Two of these hold a gas cylinder down on its saddles, on top of an aircraft. The cylinder is 214 mm across; its axis is the datum. With its regulator it weighs 4.6 kg, and a hard landing can throw it upward at 3 g.

On each side there is a level seat 99 mm below the axis, with an M4 thread 118 mm from the centre plane. Glued inside your part goes a sponge liner, 20 mm wide and 6 thick. It should be squeezed by 2 mm, to take up the cylinder's tolerance and its swelling under pressure.

A battery stop stands 12.5 mm to one side of the part's middle, so keep clear of it. The cylinder is changed in the field with one hex key. It sits in sun and rain. 50 a year.

With 2 mm of squeeze the liner is 4 mm thick in place, so the inner radius is 107 + 4 = 111 mm. The part is a half circle at that radius, with straight legs down to two feet on the seats. Tightening the feet sets the squeeze; nobody has to judge it.

It is cut from 1 mm sheet of 5052-H32, which bends well, and is 20 mm wide like its liner. That leaves 2.5 mm to the battery stop. The bow is rolled and the feet are bent outward on a brake.

At 3 g the two bands share 135 N, or 34 N for each leg. The squeezed liner pulls harder, and all the time: soft sponge pressed to two thirds of its thickness pushes back with about 35 kPa, which at a radius of 111 mm and a width of 20 mm puts 78 N in each leg. Together that is at most 112 N, since a throw upward first takes load off the saddles. The screw stands 6.5 mm outside the leg's middle and its head holds the foot down for 3.8 mm around its axis, so the foot bends over the 2.7 mm between, with 302 N mm on 3.3 mm³: 91 MPa, where 5052-H32 yields at 160 MPa. A firm sponge can push three times as hard and would bend the feet, so the liner must be a soft grade, with at most 35 kPa at this squeeze. One M4 screw through a 4.5 mm hole holds each foot. The strip is anodised black.

CAD program (OpenSCAD, mm):

```openscad
// Tank band.

$fn = 360;

CLEAR_M4 = 4.5;  // ISO 273 medium
PLATE_T = 1.5;
TANK_D = 214;
TANK_Z = 627;
BAND_W = 20;
BAND_T = 1;
BAND_FOOT = 21;
BAND_SCREW_X = 118;
// closed-cell sponge: it takes the cylinder's tolerance and its swell under pressure
LINER_T = 6;
LINER_SQUEEZE = 2;
BAND_R = TANK_D / 2 + LINER_T - LINER_SQUEEZE;
SHELF_Z = 526.5;

BAND_DROP = TANK_Z - SHELF_Z - PLATE_T;

outer = BAND_R + BAND_T;
toe = BAND_R + BAND_FOOT;
bend = [outer + BAND_T, 2 * BAND_T - BAND_DROP];  // common centre of the foot's two fillets
eps = 0.01;

function arc(c, r, from, to) =
    let (n = ceil($fn * abs(to - from) / 360))
    [for (i = [0:n]) let (a = from + (to - from) * i / n) c + r * [cos(a), sin(a)]];

// Right half of the band, from the toe up to the crown and back
module half_side() {
    polygon(concat(
        [[toe, -BAND_DROP], [toe, BAND_T - BAND_DROP]],
        arc(bend, BAND_T, 270, 180),
        arc([0, 0], outer, 0, 90),
        arc([0, 0], BAND_R, 90, 0),
        arc(bend, 2 * BAND_T, 180, 270)
    ));
}

module side() {
    half_side();
    mirror([1, 0]) half_side();
}

difference() {
    rotate([90, 0, 0])
        linear_extrude(height = BAND_W, center = true)
            side();
    for (s = [-1, 1])
        translate([s * BAND_SCREW_X, 0, -BAND_DROP - eps])
            cylinder(d = CLEAR_M4, h = BAND_T + 2 * eps);
}
```
